A robot's head turns on a hollow shaft, and this part holds the shaft's two bearings on a 2 mm sheet deck. The deck's top face is z = 0.

Both bearings are 20 x 32 x 7 mm. The lower one fills z = 1 to 8 and must slide, pushed down by a wave washer that is 1.6 mm high when loaded. The upper one fills z = 26 to 33 and is fixed. A 23.5 mm spacer turns between them.

The deck has a 36.2 mm centring hole and four 4.5 mm holes on a 47 mm circle, for M4 screws from below. A 5 mm pin stands out of the shaft at z = 39, to a radius of 19.5 mm. It must be stopped 50° either side of centre, against 1.6 N m.

A shove on the head loads the lower bearing with 240 N and the upper with 270 N. Make 60 a year.

Two bearing seats in line call for turning. At 60 a year I turn the part from 6061-T6 bar, each seat bored from its own end.

The upper seat is 31.98 mm for a press fit. The lower is 32.02 mm, so the wave washer can move its bearing. Between them a land of 27 mm bore gives both a shoulder and clears the 23.5 mm spacer.

The body is 38 mm outside, which leaves 3 mm round the bearings. Its 56 mm flange is 6 mm thick and tapped M4, so the screws need no nuts. A 36 mm spigot, 1.8 mm long, centres it in the deck without reaching through.

The wall runs up to z = 43, past the upper bearing, to meet the stop pin. A notch milled 8 mm deep lets the pin swing 50° each way. At about 17.5 mm radius, 1.6 N m presses on its end with 91 N.

The part in build123d (millimetres):

```python
"""Pan housing."""

import math
from build123d import *

DECK_Z = 322
DECK_T = 2
DECK_TOP = DECK_Z + DECK_T
PAN = 45
OVERTRAVEL = 5  # hard stops, past the controller's limits
PAN_BEARING = (20, 23.8, 32, 7)  # 6804: bore, inner ring, outside, width
LOW_BEARING_Z = 325
BEARING_SPAN = 25
WAVE_H = 1.6
HOUSING_D, HOUSING_H, HOUSING_LAND = 38, 43, 27
HOUSING_FLANGE, HOUSING_FLANGE_T, HOUSING_PCD, HOUSING_SPIGOT, HOUSING_SPIGOT_H = 56, 6, 47, 36, 1.8
NOTCH_DEEP = 8
STOP_PIN = 5
LEAD_IN = 0.4
SEAT_PRESS = 0.02
SEAT_SLIDE = 0.02


def polar(r, degrees):
    return r * math.cos(math.radians(degrees)), r * math.sin(math.radians(degrees))


def half_section(points):
    """The (r, z) outline of a round piece."""
    with BuildSketch(Plane.XZ) as section:
        Polygon(*points, align=None)
    return section.sketch


HOUSING_SCREWS = [polar(HOUSING_PCD / 2, 45 + 90 * k) for k in range(4)]


def housing_profiles():
    """Outside and bore as (r, z), both from the top down; z = 0 lies on the deck."""
    c, seat, land, r = LEAD_IN, PAN_BEARING[2] / 2, HOUSING_LAND / 2, HOUSING_D / 2
    upper, lower = LOW_BEARING_Z + BEARING_SPAN - DECK_TOP, LOW_BEARING_Z + PAN_BEARING[3] + WAVE_H - DECK_TOP
    outside = [(r - c, HOUSING_H), (r, HOUSING_H - c), (r, HOUSING_FLANGE_T), (HOUSING_FLANGE / 2, HOUSING_FLANGE_T), (HOUSING_FLANGE / 2, 0),
               (HOUSING_SPIGOT / 2, 0), (HOUSING_SPIGOT / 2, c - HOUSING_SPIGOT_H), (HOUSING_SPIGOT / 2 - c, -HOUSING_SPIGOT_H)]
    bore = [(seat + c, HOUSING_H), (seat - SEAT_PRESS / 2, HOUSING_H - c), (seat - SEAT_PRESS / 2, upper), (land, upper), (land, lower),
            (seat + SEAT_SLIDE / 2, lower), (seat + SEAT_SLIDE / 2, c - HOUSING_SPIGOT_H), (seat + c, -HOUSING_SPIGOT_H)]
    return outside, bore


def stop_notch():
    """The sector that the shaft's stop pin sweeps."""
    with BuildSketch() as sector:
        Polygon((0, 0), *[polar(HOUSING_FLANGE / 2, -90 + k * (PAN + OVERTRAVEL)) for k in (-1, 0, 1)], align=None)
        offset(amount=STOP_PIN / 2, kind=Kind.INTERSECTION)
    return sector.sketch


outside, bore = housing_profiles()
with BuildPart() as housing:
    revolve(half_section(outside + bore[::-1]), Axis.Z)
    extrude(Pos(0, 0, HOUSING_H) * stop_notch(), -NOTCH_DEEP, mode=Mode.SUBTRACT)
    with Locations(*HOUSING_SCREWS):
        Hole(4 / 2)  # M4

result = housing.part
```
